- Swings a robot thumb across its palm, through 105°, on a fixed 3 mm steel pin. 100 a year.
- Datum: the pin's axis, height 0 at the palm's ledge; x points out along the thumb. A lug closes the space at height 26.5. The palm's back wall is 10.5 from the axis.
- Two 0.8 mm turning cords reach it at height 20.5, running 6.5 from the axis, up to 60 N each.
- The thumb hangs on a flat polyurethane web, 13 wide and 2 thick, at height 6. Its free part starts at x = 13.5; 8 mm of tongue with a 2 mm hole, 4 in, points at the pin. The thumb rises 0 to 68°; its face slopes back at 43°, from 2 above the web's middle to nearly 17. Elastic webbing, 14 wide and 0.5 thick, lies flush in the undersides across this joint, 8.5 mm into each, and is bonded by its last 4 mm.
- All six cords come out of the palm's side wall, 14 from the axis and straight behind the thumb at the start of its swing; from there it swings away from the back wall.
- Four more cords cross to the thumb. Flexors (53 N) arrive at heights 14 and 10.3 and leave at the same heights, y = 1.5 and -3. Extensors arrive at about 7 and leave at 2.7, for holes in the thumb at y = ±3.6.
- Swinging must hardly change those four cords' length.

The hard part is the four cords that cross a swinging joint. If they wrapped round the carrier's 7 mm hub, 105° would take up some 13.6 mm of each. I cut slots through the hub that lay the steel pin bare, so they turn round the pin itself, 1.9 mm off the axis, and the change is 1.9 x 1.83 = 3.5 mm. At the thumb's root, with a lever of about 10 mm, that would still be 20°, so the servos have to pay the flexors out as the thumb swings, and springs have to give on the extensors. The extensors' slot is taller, because they slope down on their way out.

The turning pair runs in a groove round the hub at 6.5 mm radius, and both cords end under one screw. To give 105° they overlap for more than half a turn, and side by side they take 1.6 mm. The groove is therefore 1.8 mm wide: in one of 1.4 mm, one cord would ride up on the other.

The body is PA12 printed in powder, which forms the slots without cutters having to reach them. The pin's bore is reamed to 3.1 mm and the cord channels are drilled: three at 1.6 mm, and the outer extensor's at 1.2, because it runs close past the web pin's hole. At 1.6 mm, with its mouth at y = -4.4, only 0.1 mm of nylon would part the two, which neither the printing nor the drilling would leave whole. The smaller drill and a mouth at y = -4.6 leave 0.4 mm at the closest spot. That is still thin: if the drill does break through there, the burr must come out before the pin goes in. The cord passes that pin by 0.5 mm. The hub is 25.5 mm high, which leaves 1 mm of total play between ledge and lug. The end face slopes at 40°, or 83° with the thumb's, but from height 16 up the hub stands in front of it. The thumb's face meets the hub's top edge at about 70°, only just more than the 68° asked. The web is bonded and pinned into a slot 8.1 mm deep.

The model, in build123d:

```python
"""Thumb carrier."""

import math
from functools import cache
from build123d import *

CORD_D = 0.8
CHANNEL_D = 1.6
SLIM_CHANNEL_D = 1.2  # the outer extensor's, which runs close past the web pin
PILOT_22 = 1.7
HEAD_22 = 4.8
WEB_T, WEB_L, WEB_W = 2, 5, 13  # 95 N mm a radian; a web would sway over at 188 N, and all its cords at their limits put 155 on it
TONGUE_L, BOND_LINE, WEB_PIN_D, WEB_PIN_L, WEB_PIN_AT = 8, 0.1, 2, 8, 4
DIGIT_W = 16
DIGIT_BACK = 5.5
LAND = 2
SKIN_T, SKIN_W, SKIN_BED = 0.5, 14, 8.5
BED_Y = DIGIT_BACK - SKIN_T
LIP, LIP_HALF, LIP_CHAMFER = 1.25, 5.6, 0.4
FRONT, FIRST_X, OUTER_X = -8, -1.5, 3  # the flexors: of the first joint, and of the two outer ones
BEHIND, BACK_X = 3.3, 3.6  # each digit's two extensors
BYPASS = -4.3  # the outer flexor crosses the first joint close to its web
ANCHOR_L = 4.5
CARRIER_R, CARRIER_Z, CARRIER_REACH, CARRIER_WEB, CARRIER_SLOPE = 7, (15, 40.5), 13.5, 20.5, 40
DRUM_R, DRUM_Z = 6.5, 35
THUMB_PIN_D = 3
THUMB_BORE = 3.1
PIN_LEVER = (THUMB_PIN_D + CORD_D) / 2  # the thumb's flexors and extensors turn round its pin
CUT = Mode.SUBTRACT
X, Y, Z = Vector(1, 0, 0), Vector(0, 1, 0), Vector(0, 0, 1)


def tan(degrees):
    return math.tan(math.radians(degrees))


def polar(r, degrees):
    return r * math.cos(math.radians(degrees)), r * math.sin(math.radians(degrees))


def rod(a, b, d):
    """A cylinder from a to b: a boss when added, a hole when cut."""
    a, b = Vector(a), Vector(b)
    return Solid.make_cylinder(d / 2, (b - a).length, Plane(a, z_dir=b - a))


def block(xs, ys, zs):
    """A box between two values of each of x, y and z."""
    low, high = Vector(min(xs), min(ys), min(zs)), Vector(max(xs), max(ys), max(zs))
    return Solid.make_box(*(high - low), Plane(low))


def facing(at, way):
    """The place of a screw whose head bears at a point and looks that way."""
    return Plane(at, z_dir=way).location


def at(place, point=(0, 0, 0)):
    return (place * Pos(*point)).position


def lead_in(at, way, d, size=0.4):
    """The chamfer at the mouth of a bore that opens that way."""
    return Solid.make_cone(d / 2 - 0.2, d / 2 + size, size + 0.2, Plane(Vector(at) - Vector(way) * (size + 0.2), z_dir=way))


SLOT = WEB_T / 2 + BOND_LINE


def notch(slope):
    """What a joint takes from the end of a segment that stands on z = 0: the notch in front, the web's room up to the lip, and the webbing's bed."""
    reach, back = 22, DIGIT_BACK + 3
    corners = [(back, SKIN_BED), (BED_Y, SKIN_BED), (BED_Y, LIP_CHAMFER - LIP), (BED_Y - LIP_CHAMFER, -LIP), (SLOT, -LIP), (SLOT, 0), (-LAND, 0), (-reach, on_notch(-reach, slope)), (-reach, -WEB_L), (back, -WEB_L)]
    across = Solid.extrude(Face(Wire.make_polygon([(-DIGIT_W, y, h) for y, h in corners])), X * 2 * DIGIT_W)
    flank = [(LIP_HALF, -WEB_L), (LIP_HALF, -LIP), (SKIN_W / 2, 0), (DIGIT_W, 0), (DIGIT_W, -WEB_L)]
    return across.fuse(*[Solid.extrude(Face(Wire.make_polygon([(s * x, 0, h) for x, h in flank])), Y * back) for s in (-1, 1)]).clean()


def on_notch(y, slope):
    """How far a notch face has receded at y."""
    return (-y - LAND) * tan(slope)


def socket():
    """The slot that a web's end is bonded into, in a segment that stands on z = 0."""
    wide, deep = WEB_W / 2 + BOND_LINE, TONGUE_L + BOND_LINE
    half = [(wide + 0.3, 0), (wide, 0.5), (wide, deep)]
    return Solid.extrude(Face(Wire.make_polygon([(x, -SLOT, h) for x, h in half + [(-x, h) for x, h in reversed(half)]])), Y * 2 * SLOT)


OVER = Rot(0, 180, 0)  # from a segment's lower end to an upper one
WEB_PIN = facing((0, BED_Y, WEB_PIN_AT), Y)  # a spring pin, under the webbing


def pin_bore(end):
    """From the back through a web's end."""
    return at(end * WEB_PIN), at(end * WEB_PIN, (0, 0, -WEB_PIN_L - 0.5)), WEB_PIN_D


def cord_bores(ways):
    return [(Vector(a), Vector(b), CHANNEL_D) for a, b in ways.values()]


def bored(a, b, d, before=3, after=3):
    """A straight bore that runs on past its two ends."""
    way = (Vector(b) - Vector(a)).normalized()
    return rod(Vector(a) - way * before, Vector(b) + way * after, d)


def anchor_hole(place, bore, depth=ANCHOR_L + 0.6, pilot=PILOT_22):
    """The well for an anchor screw's head, and its pilot hole."""
    return [rod((0, 0, 0), (0, 0, 12), bore).moved(place), rod((0, 0, 0), (0, 0, -depth), pilot).moved(place)]


CARRIER_END = Plane((CARRIER_REACH, 0, CARRIER_WEB), x_dir=-Y, z_dir=X).location
CARRIER_WAYS = {  # each from the pin's flank
    "first flexor": [(0, PIN_LEVER, CARRIER_WEB - FRONT), at(CARRIER_END, (FIRST_X, FRONT, -on_notch(FRONT, CARRIER_SLOPE)))],
    "outer flexor": [(*polar(PIN_LEVER, 68), CARRIER_WEB - BYPASS), at(CARRIER_END, (OUTER_X, BYPASS, -on_notch(BYPASS, CARRIER_SLOPE)))],
    "first extensor": [(0, PIN_LEVER, CARRIER_WEB - BEHIND), at(CARRIER_END, (-BACK_X, BEHIND, LIP))],
    "outer extensor": [(*polar(PIN_LEVER, 68), CARRIER_WEB - BEHIND + 0.8), at(CARRIER_END, (BACK_X + 1, BEHIND, LIP))],
}
DRUM_ANCHOR = facing((*polar(CARRIER_R - 0.3, -90), DRUM_Z - 3.2), -Y)


@cache
def make_thumb_carrier():
    """Turns on the thumb's pin; x points out along the thumb. The palm's ledge, the brief's height 0, is at z = 14.5."""
    (low, high), w, end = CARRIER_Z, DIGIT_W / 2, CARRIER_END * OVER
    with BuildPart() as carrier:
        with BuildSketch(Plane.XY.offset(low)):
            Polygon((1, -6), (5, -w), (CARRIER_REACH + LIP, -w), (CARRIER_REACH + LIP, w), (5, w), (1, 6), align=None)
        extrude(amount=high - low)
        add(notch(CARRIER_SLOPE).moved(end), mode=CUT)
        add(rod((0, 0, low), (0, 0, high), 2 * CARRIER_R))
        add(block((-w, w), (BED_Y, DIGIT_BACK), (0, SKIN_BED)).moved(end), mode=CUT)
        with BuildSketch(Plane.XY.offset(DRUM_Z)):  # groove of the opposition cords
            Circle(2 * CARRIER_R)
            Circle(DRUM_R - CORD_D / 2 - 0.1, mode=CUT)
        extrude(amount=CORD_D + 0.1, both=True, mode=CUT)  # they lie side by side
        add(anchor_hole(DRUM_ANCHOR, HEAD_22, CARRIER_R), mode=CUT)
        add([socket().moved(end), bored(*pin_bore(end), after=0)], mode=CUT)
        for cord, (a, b, d) in zip(CARRIER_WAYS, cord_bores(CARRIER_WAYS)):
            d = SLIM_CHANNEL_D if cord == "outer extensor" else d
            add([bored(a, b, d, before=1), lead_in(b, (b - a).normalized(), d, 0.25)], mode=CUT)
        # the slots that lay the pin bare: one for each flexor, and a taller one that the extensors slope down into
        slots = [(PIN_LEVER + 1, CARRIER_WEB - y - 0.9, CARRIER_WEB - y + 0.9) for y in (FRONT, BYPASS)] + [(PIN_LEVER + 2, CARRIER_WEB - BEHIND - 0.9, CARRIER_WEB)]
        add([block((-2 * CARRIER_R, 0.7), (-2 * CARRIER_R, side), heights) for side, *heights in slots], mode=CUT)
        add(rod((0, 0, low), (0, 0, high), THUMB_BORE), mode=CUT)
        add([lead_in((0, 0, low), -Z, THUMB_BORE), lead_in((0, 0, high), Z, THUMB_BORE)], mode=CUT)
    return carrier.part


result = make_thumb_carrier()
```
